The control box of a driverless stacker needs its floor, back and roof; 200 a year.

- Datum: d forward from the mast rails' face, y from the truck's centre, z from the box's underside. Outside size: 218 mm deep, 276 mm high.
- Separate side plates close it at y = ±338; a door frame closes the front.
- Two M8 screws hold it to a rail at y = -308, z = 30 and 246. Pivots on the side plate at y = +338 carry its other end; with the two screws out, the box swings aside on them.
- A plate with about 4 kg of electronics stands at d = 12 on M6 screws at y = ±270, z = 36 and 240.
- Three cable conduits enter from below at d = 68, y = 192, 252 and 312, with their plugs already fitted. A plate under the floor holds them, on M4 screws at d = 22 and 153, y = 152 and 322.
- On the roof: a radio on M4 screws at d = 103, y = 165 and 235, its cable between them, and an 8 mm cable at d = 68, y = 275.
- Warehouse dust; indoors.

Floor, back and roof are one strip of sheet, so I cut a single blank and bend it twice into a U. That leaves no seam along the back, where dust could enter, and only the two ends and the door frame to weld. DC01 at 2 mm bends to a 2 mm inside radius and is stiff enough for 4 kg of electronics.

All openings are laser-cut in the flat blank. The conduits come with plugs on, so the floor has one large opening, 95 mm deep, that runs out to the end of the sheet. The plugs pass through it together, and the conduits' plate then closes it from below.

Two 9 mm holes take the rail screws. The electronics' plate stands on pressed-in M6 standoffs in 8.7 mm holes, so no screw head shows behind, where the box lies flat on the rails. The floor has 5.4 mm holes for pressed-in M4 nuts, because 2 mm sheet is too thin for a good thread. The roof has clearance holes for the radio, a 20 mm hole for its cable and a 12 mm one for a grommet.

CAD program (FreeCAD, mm):

```python
"""Box shell, drawn where it stands on the truck: the brief's d is 468 - x, and its z is counted from z = 1290 here."""

import FreeCAD as App
import Part
from FreeCAD import Vector

WAY = {"x": Vector(1, 0, 0), "z": Vector(0, 0, 1)}
CLEAR = {3: 3.4, 4: 4.5, 5: 5.5, 6: 6.6, 8: 9, 10: 11, 12: 13.5, 16: 17.5}  # ISO 273 clearance holes


def across(axis, at, u, v):
    """The point (u, v) square to an axis: (y, z) across x, (x, y) across z."""
    return {"x": Vector(at, u, v), "z": Vector(u, v, at)}[axis]


def grid(us, vs):
    return [(u, v) for u in us for v in vs]


def both(u):
    return (-u, u)


def holes(axis, a, b, d, centres):
    """Cylinders along an axis from a to b."""
    return [Part.makeCylinder(d / 2, b - a, across(axis, a, u, v), WAY[axis]) for u, v in centres]


def bent(x0, x1, y, z0, z1, r):
    """A block from -y to y, with its two edges along y at x1 rounded."""
    block = Part.makeBox(x1 - x0, 2 * y, z1 - z0, Vector(x0, -y, z0))
    edges = [e for e in block.Edges
             if abs(e.CenterOfMass.x - x1) < 1e-6 and abs(e.CenterOfMass.y) < 1e-6]
    return block.makeFillet(r, edges)


CLINCH = {4: (5.4, 7.9, 2), 5: (6.4, 8.7, 2), 6: (8.7, 11, 4)}  # self-clinching nuts: hole, body, height
REAR_X, REAR_T = 458, 10  # wall behind the battery
RAIL_X = REAR_X + REAR_T
RAIL_Y = 308
BOX_SCREWS = grid([-RAIL_Y], (1320, 1536))
BOX_T = 2
BOX_HALF = 340
BOX_Z = (1290, 1566)
BOX_FRONT = 250
BOX_BACK = RAIL_X
BOX_SIDE = BOX_HALF - BOX_T
GLAND_SCREWS = grid((315, 446), (152, 322))
RADIO_AT, LIDAR_CABLE = (365, 200), (400, 275)
RADIO_SCREWS = [(RADIO_AT[0], RADIO_AT[1] + e) for e in both(35)]
PLATE_SCREWS = grid(both(270), (1326, 1530))

# sheet bent with inside radius 2, open at the front and both sides
part = bent(BOX_FRONT, BOX_BACK, BOX_SIDE, BOX_Z[0], BOX_Z[1], 2 + BOX_T)
part = part.cut(bent(BOX_FRONT - 10, BOX_BACK - BOX_T, BOX_SIDE + 10, BOX_Z[0] + BOX_T, BOX_Z[1] - BOX_T, 2))

cuts = holes("x", BOX_BACK - BOX_T, BOX_BACK, CLEAR[8], BOX_SCREWS)
cuts += holes("x", BOX_BACK - BOX_T, BOX_BACK, 8.7, PLATE_SCREWS)  # for clinch standoffs M6

# the conduits' plugs pass here
opening = Part.makeBox(430 - 335, BOX_HALF + 10 - 165, BOX_T, Vector(335, 165, BOX_Z[0]))
corners = [e for e in opening.Edges if abs(e.CenterOfMass.z - (BOX_Z[0] + BOX_T / 2)) < 1e-6]
cuts.append(opening.makeFillet(6, corners))

cuts += holes("z", BOX_Z[0], BOX_Z[0] + BOX_T, CLINCH[4][0], GLAND_SCREWS)
cuts += holes("z", BOX_Z[1] - BOX_T, BOX_Z[1], CLEAR[4], RADIO_SCREWS)
cuts += holes("z", BOX_Z[1] - BOX_T, BOX_Z[1], 20, [RADIO_AT])
cuts += holes("z", BOX_Z[1] - BOX_T, BOX_Z[1], 12, [LIDAR_CABLE])

result = part.cut(cuts)
Part.show(result)
```
